Three perforated ceramic tiles form the face of a grill's rear burner. Something must hold them from behind while gas and air still reach their holes.

- Each tile is 138 x 60 mm. They stand side by side at a pitch of 139.5 mm, with fibre strips between and around them.
- They sit in a sheet-steel box, 420 x 63 mm inside, to which this part is joined all round.
- A fibre gasket, cut to suit this part, lies between it and the tiles. Screws squeeze it from the front.
- In use the steel runs up to 400 K hotter than when it was assembled; the tiles hardly grow.
- The mixture must not slip past the tiles' edges.
- 2,000 burners a year.

Support and gas flow compete for the same area, so only the rim of each tile is backed. A flat plate with three windows of 128 x 50 mm gives a 5 mm lap all round and leaves 77% of each tile open to the mixture.

The lap has to outlast the heat. The outer edge of an end tile lies 208.5 mm from the middle, where steel grows by 208.5 × 17.3e-6 × 400 = 1.4 mm. More than 3 mm of lap remains to seal on the gasket.

Between the windows stand bars 11.5 mm wide, each backing two neighbouring tiles. The windows' corners have a 2 mm radius.

The plate is 420 x 63 mm, so that it fills the box and can be welded to it. It is cut by laser from 1 mm 304, which stands the heat and welds to the box without trouble.

CAD program (CadQuery, mm):

```python
"""Tile seat."""

import cadquery as cq

T = 1.0
TILE = (138, 60, 12)
TILE_JOINT = 1.5
TILE_PITCH = TILE[0] + TILE_JOINT
TILES_L, TILES_H = 3 * TILE_PITCH + TILE_JOINT, TILE[1] + 2 * TILE_JOINT
TILE_LAP = 5
TILE_FACE = (TILE[0] - 2 * TILE_LAP, TILE[1] - 2 * TILE_LAP)

windows = (
    cq.Workplane("XY")
    .rarray(TILE_PITCH, 1, 3, 1)
    .box(*TILE_FACE, T)
    .edges("|Z")
    .fillet(2)
)

result = cq.Workplane("XY").box(TILES_L, TILES_H, T).cut(windows)
```
